Main floor of a tracked pumping robot; it also closes the fuel and oil tanks below. Datum: front edge on the centre line; x left, y aft, in mm.

- Side plates' inner faces: x ±442.9. Stern plate: y 2060.
- M8 bolts, nuts below: radiator (±250, 1390), cooler (±300, 48), valve bank (−295 and −225, 101 and 565).
- M12 engine mounts: (±262, 640 and 1090), carrying 294 kg.
- M10 winch bolts into a bed below: (±83, 1810 and 1990).
- Oil units with 66 mm pipes: (345, 495 and 870).
- M18 × 1.5 sockets on top, 16.5 mm core, open to the tanks: (−345, 1200), (±345, 1330).
- Filler necks, 40 mm bore: (±400, 1880).
- Clean-out frame, opening 96 × 178: (367, 1710).
- Valve ports pass down within x −302 to −218, y 117 to 469.
- A 16 mm hose falls at (0, 1315).
- Wet; 60 a year.

One plate ties all these units together, so their positions should come from one cut. I laser the whole deck from 6.35 mm S235, 885.9 × 2,060 mm, with every hole in the same program. It fits between the side plates and is welded to them, which also closes the tanks.

- M8 bolts get 10 mm holes for weld nuts underneath, since nobody can reach a loose nut there.
- The engine puts 294 × 9.81 / 4 = 720 N on each mount on average; their bolts pass 13.5 mm holes.
- Winch bolts pass 11 mm holes into the bed, which takes the pull.
- Oil units drop through 68 mm holes.
- The filler holes match the necks' 40 mm bore, so each neck's wall stands on solid plate.
- The valve ports get an 88 × 356 mm window, 1 to 3 mm clear of them.
- The hose gets a slot of 26 × 90 mm, so it can fall at a slant.

All windows have rounded corners. The plate is powder coated once the chassis is welded.

The model, in CadQuery:

```python
"""Deck. The origin lies on the centre line, 1000 behind the front edge, so y here is the brief's y less 1000; the underside is on z = 0."""

import cadquery as cq

SKIN = 1.9
RIB = 4.76
PLATE = 6.35
CLEAR = {3: 3.4, 4: 4.5, 5: 5.5, 6: 6.6, 8: 9, 10: 11, 12: 13.5, 16: 17.5, 20: 22}
NUT_HOLE = 10
HULL_X = 455
FIT_GAP = RIB
SIDE_X = HULL_X - SKIN / 2 - FIT_GAP
CHASSIS_Y = (-1000, 1060)
TANK_PORT_X = 345
FILTER_Y = -505
SUCTION_Y = -130
PICKUP_Y = 200
LEVEL_Y = 330
PORT_FLANGE = (128, 68)
SOCKET_HOLE = 16.5
HATCH_AT = (367, 710)
HATCH_SIZE = (138, 220)
HATCH_RIM = 21
FILLER_AT = (400, 880)
NECK_D = 48
NECK_WALL = 4
MOUNT_X = 262
MOUNT_Y = (-360, 90)
RADIATOR_Y, RADIATOR_FEET, COOLER_Y, COOLER_FEET = 465, [(x, -75) for x in (-250, 250)], -952, [(x, 0) for x in (-300, 300)]
DRAIN_SLOT = (315, 26, 90)
VALVE_AT = (-260, -667)
VALVE_FEET = [(x, y) for x in (-35, 35) for y in (-232, 232)]
VALVE_WINDOW = (-39, 88, 356, 12)
WINCH_AT = (900, 650)
WINCH_FEET = [(x, y) for x in (-83, 83) for y in (-90, 90)]


def oblong(u, v, width, height):
    return [(u + a * width / 2, v + b * height / 2) for a, b in ((-1, -1), (1, -1), (1, 1), (-1, 1))]


def plate(outline, thickness, holes=(), windows=()):
    """A flat plate on z = 0. holes: (x, y, diameter); windows: (x, y, width, height, corner radius)."""
    blank = cq.Workplane("XY").polyline(outline).close()
    for x, y, d in holes:
        blank = blank.moveTo(x, y).circle(d / 2)
    piece = blank.extrude(thickness)
    for x, y, width, height, corner_radius in windows:
        window = cq.Workplane("XY").moveTo(x, y).rect(width, height).extrude(thickness).edges("|Z").fillet(corner_radius)
        piece = piece.cut(window)
    return piece


INNER_X = SIDE_X - PLATE
TANK_PORTS = [(TANK_PORT_X, y) for y in (FILTER_Y, SUCTION_Y)]
WINCH_BOLTS = [(x, WINCH_AT[0] + y) for x, y in WINCH_FEET]
DECK_BOLTS = {"Radiator bolt": [(x, RADIATOR_Y + y) for x, y in RADIATOR_FEET], "Cooler bolt": [(x, COOLER_Y + y) for x, y in COOLER_FEET],
             "Valve bolt": [(VALVE_AT[0] + x, VALVE_AT[1] + y) for x, y in VALVE_FEET]}
DECK_SOCKETS = [(-TANK_PORT_X, PICKUP_Y), (-TANK_PORT_X, LEVEL_Y), (TANK_PORT_X, LEVEL_Y)]
HATCH_WINDOW = (HATCH_SIZE[0] - 2 * HATCH_RIM, HATCH_SIZE[1] - 2 * HATCH_RIM, 20)
MOUNTS = [(k * MOUNT_X, y) for k in (-1, 1) for y in MOUNT_Y]
DECK_NUTS = [p for group in DECK_BOLTS.values() for p in group]

holes = [(*p, d) for group, d in ((DECK_NUTS, NUT_HOLE), (MOUNTS, CLEAR[12]), (WINCH_BOLTS, CLEAR[10]), (DECK_SOCKETS, SOCKET_HOLE), (TANK_PORTS, PORT_FLANGE[1])) for p in group]
holes += [(k * FILLER_AT[0], FILLER_AT[1], NECK_D - 2 * NECK_WALL) for k in (-1, 1)]
windows = [(VALVE_AT[0], VALVE_AT[1] + VALVE_WINDOW[0], *VALVE_WINDOW[1:]), (*HATCH_AT, *HATCH_WINDOW), (0, *DRAIN_SLOT, 12)]

result = plate(oblong(0, sum(CHASSIS_Y) / 2, 2 * INNER_X, CHASSIS_Y[1] - CHASSIS_Y[0]), PLATE, holes, windows=windows)
```
